A stereo camera in the base of a delivery robot looks out through two holes in a white front cover. Design what closes them: it must pass infrared, hide the camera and keep out dust and cleaning cloths.

Heights are from the floor and x from the robot's middle. The holes have round ends and lie at x ±62, z 219. They are drawn 32 × 11 mm at 241 mm ahead of the robot's middle, just behind the wall, and widen outward from there by 1 degree a side. The cover's wall is 3 mm thick, bowed at about R1100 in plan. It rolls back 28 mm between z 190 and 234, ever more steeply. The lenses sit at x ±62, z 213, about 8 mm behind the cover's inner side, and look 40 degrees upward. The piece goes in from behind, before the cover is fitted. The yearly need is 3,000.

Two loose panes would each need their own alignment and edge to glue. I join them by one strip, 172 × 19 mm, taped behind the cover, so both panes are placed at once and the tape has area around each hole.

The material is infrared-clear polycarbonate, dark to the eye. It is injection moulded with both halves of the mould polished, because the cameras look through both faces. The strip is 1.6 mm thick and follows the cover's curve with 0.1 mm left for tape.

Each pane stands forward from the strip into its hole. It is drawn 1 mm smaller than the hole in both directions. Pane and hole taper against each other, so the gap closes toward the inside: it is 0.5 to 0.6 mm below, 0.3 to 0.45 mm at the ends, and only about 0.12 mm at the tightest point above, where the wall lies furthest back. If a pane touches there, the room below lets the piece be set 0.2 mm lower. Its face stays 1.2 mm under the cover's outer face, so luggage rubs the cover before it scratches the optics. The panes taper for the mould's draw, which also helps them find the holes.

CAD program (CadQuery, mm):

```python
"""Base window. A strip taped behind the shoulder, whose two panes stand in the camera windows."""

import math
import cadquery as cq


def pair(x, y):
    return [(x, y), (-x, y)]


PLATE = 3.04
WALL, DRAFT = 3, 1  # mouldings
SLOPE = math.tan(math.radians(DRAFT))
HALF_W, HALF_D = 228, 273
CORNER_R, END_R, SIDE_R = 110, 1100, 4000
SKIRT_Z = (35, 109)
SHOULDER_FROM, SHOULDER_SETBACK = 190, 28
EYE_X, EYE_Z, EYE_SIZE = 62, 219, (32, 11)  # windows of the lower stereo camera
FLOOR_Z = 36
FLOOR_TOP = FLOOR_Z + PLATE
PILLAR_L = 195
BASE_TOP = FLOOR_TOP + PILLAR_L


def rounded(half_w, front, rear, corner_r, inset=0):
    """Eight tangent arcs: two ends, two sides and four corners."""
    side, radius, quarters = cq.Vector(half_w - SIDE_R, 0), corner_r - inset, []
    for way, depth in ((-1, front), (1, rear)):
        end = cq.Vector(0, depth - END_R)
        a, b, span = SIDE_R - corner_r, END_R - corner_r, (end - side).Length
        turn = math.acos((a * a + span * span - b * b) / (2 * a * span))
        turn += math.atan2(end.y - side.y, end.x - side.x)
        centre = side + cq.Vector(a * math.cos(turn), a * math.sin(turn))
        u, v = (centre - side).normalized(), (centre - end).normalized()
        points = [centre + w.normalized() * radius for w in (u, u + v, v)] + [cq.Vector(0, depth - inset)]
        quarters.append([cq.Vector(p.x, way * p.y) for p in points])
    right = [*quarters[0][::-1], cq.Vector(half_w - inset, 0), *quarters[1]]
    ring = right[1:] + [cq.Vector(-p.x, p.y) for p in right[-2::-1]] + right[1:2]
    return cq.Wire.assembleEdges([cq.Edge.makeThreePointArc(*ring[k:k + 3]) for k in range(0, 16, 2)])


def outline(inset=0, z=0, setback=0):
    return rounded(HALF_W, HALF_D - setback, HALF_D, CORNER_R, inset).moved(cq.Location((0, 0, z)))


def shoulder(inset, setback):
    """The base's shoulder, so far under its outer face; its front rolls back by setback."""
    rise, rows = BASE_TOP - SHOULDER_FROM, []
    for k in range(5):
        up = (rise - inset) * k / 4
        z = SHOULDER_FROM + up
        steep = math.hypot(1, 2 * setback * up / rise ** 2)
        drafted = inset + (z - SKIRT_Z[1]) * SLOPE
        rows.append(outline(drafted, z, setback * (up / rise) ** 2 + inset * (steep - 1)))
    return cq.Workplane(obj=cq.Solid.makeLoft(rows))


# in front of the base, looking in
face = cq.Plane(origin=(0, -HALF_D - 2, 0), xDir=(-1, 0, 0), normal=(0, 1, 0))
panes = (
    cq.Workplane(face)
    .pushPoints(pair(EYE_X, EYE_Z))
    .slot2D(EYE_SIZE[0] - 1, EYE_SIZE[1] - 1)
    .extrude(45, taper=-DRAFT)
    .intersect(shoulder(1.2, SHOULDER_SETBACK))
)
window = (
    cq.Workplane(face)
    .center(0, EYE_Z - 1)
    .rect(2 * EYE_X + EYE_SIZE[0] + 16, EYE_SIZE[1] + 8)
    .extrude(45)
    .edges("|Y")
    .fillet(3)
    .intersect(shoulder(WALL + 0.1, SHOULDER_SETBACK))
    .union(panes)
    .cut(shoulder(WALL + 1.7, SHOULDER_SETBACK))
)

result = window
```
